Design the tube that carries a hi-hat cymbal below a sliding body. A 7 mm rod slides through it, and 300 N may pull it down. Heights are from the body's underside, up positive.

- Body: M12 x 1 through hole, 19.3 mm deep. The joint must be tightened with a spanner.
- On top: a 3 mm rubber ring with a 9 mm hole, to be retained. From 22.2 a fixed part has a socket 10.4 mm wide, 3.3 mm deep, which should centre the stem.
- Nuts with M14 x 1 thread work between -20.5 and 0.
- Cymbal near -29, hole 12.7 mm, over a 0.7 mm wall soft sleeve that ends at -23.5 and is 16 mm long.
- A 2.5 mm locking plate, underside at -46.5, slides sideways: its 9.2 mm slot holds the stem, its 11.8 mm hole frees it. The stopper's floor at -53 limits how far it is pushed on.

Sweat and damp; 10,000 a year.

Everything here is round about one axis, so the stem is turned from free-cutting steel bar and chromed. The bore is 7.3 mm.

The lower end is 11 mm across. It passes the plate's 11.8 mm hole and, with the sleeve on, measures 12.4 mm inside the cymbal. A groove 9 mm in diameter and 3.5 mm wide takes the plate. It leaves a 0.85 mm wall, and 300 N over 21.8 mm² is 14 MPa. The tip ends at -52.5, so the stopper pushed fully on has its plate in the middle of the groove.

The M14 thread runs from -23.5 to 0, where its end forms the shoulder that seats on the body. A 2.5 mm relief lets the M12 thread above screw fully home. Two flats, 10 mm apart, take a spanner and disappear under the sleeve.

Above the body, a second 9 mm groove holds the rubber ring, and a 10 mm collar reaches 2.2 mm into the socket.

The model, in CadQuery:

```python
"""Stem. The body's underside, where the brief has height 0, is at z = 58.5 (LOWER_Z); up is positive in both."""

import cadquery as cq

ROD_BORE = 7.3  # for the 6 to 7 mm pull rod of a hi-hat stand
EDGE = 0.5
TUNNEL_Z = 5.5
ROOF_Z = 14.7
PLAY = 0.2
SLIDER_TOP = ROOF_Z - PLAY
PLATE_T = 2.5
PLATE_Z = SLIDER_TOP - PLATE_T
STEM_THREAD = 14
STEM_THREAD_Z = 35
STEM_D, TIP_CHAMFER, GROOVE_D, GROOVE_W = 11, 0.8, 9, PLATE_T + 1
TOP_THREAD, TOP_THREAD_Z, RELIEF_D, RELIEF_W = 12, 75, 10.6, 2.5  # screwed home into the lower body
FLATS_AF, FLATS_Z, FLATS_L = 10, 20.5, 7  # for a 10 mm spanner, under the sleeve
TIP_Z = TUNNEL_Z + 0.5  # pushed on up to the tip, the stopper has its plate in the middle of the groove
LOWER_Z = 58.5
LOWER_TOP = 77.8
BUFFER_T = 3
BUFFER_SQUEEZE = 0.1
UPPER_Z = LOWER_TOP + BUFFER_T - BUFFER_SQUEEZE
SPIGOT_D = 10
SPIGOT_L = 2.2
STEM_TOP, BUFFER_GROOVE_Z = UPPER_Z + SPIGOT_L, LOWER_TOP + (BUFFER_T - GROOVE_W) / 2

STEM_PROFILE = [  # radius, z
    (STEM_D / 2 - TIP_CHAMFER, TIP_Z), (STEM_D / 2, TIP_Z + TIP_CHAMFER), (STEM_D / 2, PLATE_Z), (GROOVE_D / 2, PLATE_Z),
    (GROOVE_D / 2, PLATE_Z + GROOVE_W), (STEM_D / 2, PLATE_Z + GROOVE_W), (STEM_D / 2, STEM_THREAD_Z),
    (STEM_THREAD / 2 - 0.7, STEM_THREAD_Z), (STEM_THREAD / 2, STEM_THREAD_Z + 0.7), (STEM_THREAD / 2, LOWER_Z),
    (RELIEF_D / 2, LOWER_Z), (RELIEF_D / 2, LOWER_Z + RELIEF_W), (TOP_THREAD / 2, LOWER_Z + RELIEF_W),
    (TOP_THREAD / 2, TOP_THREAD_Z - 1), (SPIGOT_D / 2, TOP_THREAD_Z),
    (SPIGOT_D / 2, BUFFER_GROOVE_Z), (GROOVE_D / 2, BUFFER_GROOVE_Z), (GROOVE_D / 2, BUFFER_GROOVE_Z + GROOVE_W),
    (SPIGOT_D / 2, BUFFER_GROOVE_Z + GROOVE_W), (SPIGOT_D / 2, STEM_TOP - EDGE), (SPIGOT_D / 2 - EDGE, STEM_TOP),
]

stem = (
    cq.Workplane("XZ")
    .polyline([(0, TIP_Z), *STEM_PROFILE, (0, STEM_TOP)])
    .close()
    .revolve(360, (0, 0), (0, 1))
    .faces(">Z")
    .workplane()
    .hole(ROD_BORE)
)

flats = (
    cq.Workplane("XY", origin=(0, 0, FLATS_Z))
    .pushPoints([(0, side * (FLATS_AF + 1) / 2) for side in (1, -1)])
    .rect(STEM_D, 1)
    .extrude(FLATS_L)
)

result = stem.cut(flats)
```
